A shop robot's frame needs a member along its right edge, joining floor plate, deck and crosswise rails. Measure from the middle of its underside, x forward.

- Stands on a 5 mm steel floor plate; the deck lies 90 mm above that plate.
- Frame length 1,020 mm. Crosswise rails, 20 mm wide and 90 mm high, meet its inner face at x = ±240 and ±500.
- Deck screws, M4, enter the top on the midline at x = -440, -110, 110 and 180.
- A light panel's M4 screws enter the outer face at x = ±485, 11 and 67 mm up.
- Two 1.5 mm light leads cross it at x = -425, 39 mm up, in a rubber sleeve grommet made for an 8 mm hole.
- A steering drive at x = -375 comes within 22 mm of the outer face's plane.
- Must bear 300 Nm of bending from the robot's arm alone.
- Indoors, with wet floors. 20 a year.

The steering drive leaves 22 mm, so the rail has to be slim and tall. Steel box section of 90 × 20 × 2 mm fits with 2 mm to spare and welds straight to the floor plate. Its section modulus is about 7,850 mm³, so 300 Nm makes 38 MPa, and roughly 42 where a deck hole weakens the top wall. S235 yields at 235.

It is sawn to 1,020 mm and drilled in a jig. A 2 mm wall is too thin for a good M4 thread, so the deck and panel holes are 6 mm with a small countersink, for rivet nuts that sit flush. The light leads get an 8 mm hole through both walls at 39 mm, close to mid-height, where bending stress is least. The rail is powder coated together with the welded frame.

The part in CadQuery (millimetres):

```python
"""Side rail."""

import cadquery as cq

RIVET_HOLE = 6
RIVET_HEAD = 7
FRAME_LENGTH = 1020
FRAME_TOP = 300
FLOOR_TOP = 210
RAIL_WIDTH = 20
RAIL_HEIGHT = FRAME_TOP - FLOOR_TOP
RAIL_WALL = 2
RAIL_CORNER = 3
DECK_SCREWS_AT = (-440, -110, 110, 180)
PANEL_MIDDLE = 249
SIDE_SCREWS_AT = 485
PANEL_SCREWS_APART = 56
SIDE_LIGHT, LIGHT_HOLE, LIGHT_FEED = 920, 8, 35

bore = (
    cq.Workplane("XY", origin=(0, 0, RAIL_HEIGHT / 2))
    .box(FRAME_LENGTH, RAIL_WIDTH - 2 * RAIL_WALL, RAIL_HEIGHT - 2 * RAIL_WALL)
    .edges("|X")
    .fillet(RAIL_CORNER - RAIL_WALL)
)
rail = (
    cq.Workplane("XY", origin=(0, 0, RAIL_HEIGHT / 2))
    .box(FRAME_LENGTH, RAIL_WIDTH, RAIL_HEIGHT)
    .edges("|X")
    .fillet(RAIL_CORNER)
    .cut(bore)
)

# deck rivets, through the top wall
rail = (
    rail.faces(">Z")
    .workplane(origin=(0, 0, RAIL_HEIGHT))
    .pushPoints([(x, 0) for x in DECK_SCREWS_AT])
    .cskHole(RIVET_HOLE, RIVET_HEAD, 90, depth=RAIL_WALL)
)

# panel rivets through the outer wall, and the light's feed through both walls
rail = (
    rail.faces("<Y")
    .workplane(origin=(0, -RAIL_WIDTH / 2, PANEL_MIDDLE - FLOOR_TOP))
    .rarray(2 * SIDE_SCREWS_AT, PANEL_SCREWS_APART, 2, 2)
    .cskHole(RIVET_HOLE, RIVET_HEAD, 90, depth=RAIL_WALL)
    .pushPoints([(LIGHT_FEED - SIDE_LIGHT / 2, 0)])
    .hole(LIGHT_HOLE)
)

result = rail
```
